At the bottom of a boom's gear case, a worm shaft's lower bearing needs something to push against, and the grease needs a lid.

Datum: the worm's axis and the case's flat lower face. The bore is 30 mm. A steel shim ring, 22 x 30 mm, lies in it flush with the face, under the bearing's outer ring; the shaft's end stops 0.5 mm inside the face. Four M4 threads, 9 mm deep, stand round the bore at 30 x 28 mm. The face ends 20 mm from the axis on one side along the 30 mm, and 19 mm on one side along the 28 mm. Beyond these edges a housing wall passes at 25 mm and a motor at 24.

The boom's peak torque of 70 N m on a wheel of 40 mm pitch radius pushes the worm down with 1.75 kN. The space is closed but may see dew. It comes off whenever the shim is changed. Twenty a year.

This is a small plate in bending. The shim presses on a ring of 26 mm mean diameter, and the screws hold at about 20 mm radius. Taken as a round plate supported there, 1.75 kN makes some 75 MPa in 3 mm sheet. In 2 mm it would be about 170, too near the 190 or so at which 5052-H32 yields. So I take 3 mm.

The shim already keeps the shaft and the inner ring off the face, so the plate needs no recess and can be a plain laser-cut blank, tumbled to take the edges off. Sealant under it holds the grease.

The outline is 40 x 38 mm, flush with the two near edges of the case, which also keeps it clear of wall and motor. Its corners are rounded to 5 mm. Four 4.5 mm holes take M4 screws, each loaded with about 440 N.

The model, in CadQuery:

```python
"""Worm cap. Closes the worm's bore from below, and takes its thrust through the shim. The origin lies on the worm's axis in the case's lower face, and z points down."""

import cadquery as cq

CLEAR = {3: 3.4, 4: 4.5, 5: 5.5, 6: 6.6, 8: 9.0}  # ISO 273, medium
WORM_CAP = (40, 38, 3)
PLATE_PITCH = (30, 28)

result = (
    cq.Workplane("XY")
    .box(*WORM_CAP, centered=(True, True, False))
    .edges("|Z")
    .fillet(5)
    .faces(">Z")
    .workplane(origin=(0, 0, 0))
    .rarray(*PLATE_PITCH, 2, 2)
    .hole(CLEAR[4])
)
```
